A robot holds its welding torch on a flat bracket of 12 mm aluminium 6061, which is too springy alone and needs a stiffener on its outer face. Distances are from the centre of the robot's flange along the bracket: the bracket begins at −28, is about 53 mm wide at 30, and has the torch's axis at 138, with a slot for the torch from 110 on. Four M6 cap screws, their heads 10 mm across, stand at ±14 both ways and need a key. If the torch strikes something, the drive can push it along its axis with 400 N. Yearly number: 400.

The bracket bends across its thin side, so height is what it lacks. I add an upright fin on the centre line, cut by laser from 6 mm sheet of the same 6061 and welded along its foot. At 3 mm each side of the line it stays 6 mm from the screw heads.

It runs from −24 to 90, which leaves 20 mm before the torch's slot. The height is 34 mm at the heel, about 27 at 30, and 6 at the tip, where a gentle end avoids a sudden change in stiffness. From the flange's edge outwards it follows the bending moment; behind that the moment dies out at the rear screws, so the heel is higher than the load needs.

At 30 mm, bracket and rib together have about 66,000 mm⁴ against the bracket's 53 × 12³ / 12 = 7,600, almost nine times as stiff. The 400 N push stresses the rib most near 80, where it is 10 mm high: 400 × 58 × 14.7 / 13,500 = 25 MPa, low enough for metal softened by welding.

The model, in CadQuery:

```python
"""Tool rib, lying on its side: X runs along the bracket from the flange's centre, Y up from the bracket's outer face."""

import cadquery as cq

RIB_T, RIB_H, RIB_X = 6, 34, (-24, 90)

rib = (
    cq.Workplane("XY")
    .polyline([(RIB_X[0], 0), (RIB_X[1], 0), (RIB_X[1], 6), (30, RIB_H - 6), (RIB_X[0], RIB_H)])
    .close()
    .extrude(RIB_T)
)
for x, y, radius in [(RIB_X[1], 6, 2), (30, RIB_H - 6, 150), (RIB_X[0], RIB_H, 3)]:
    rib = rib.edges(cq.selectors.NearestToPointSelector((x, y, RIB_T / 2))).fillet(radius)

result = rib
```
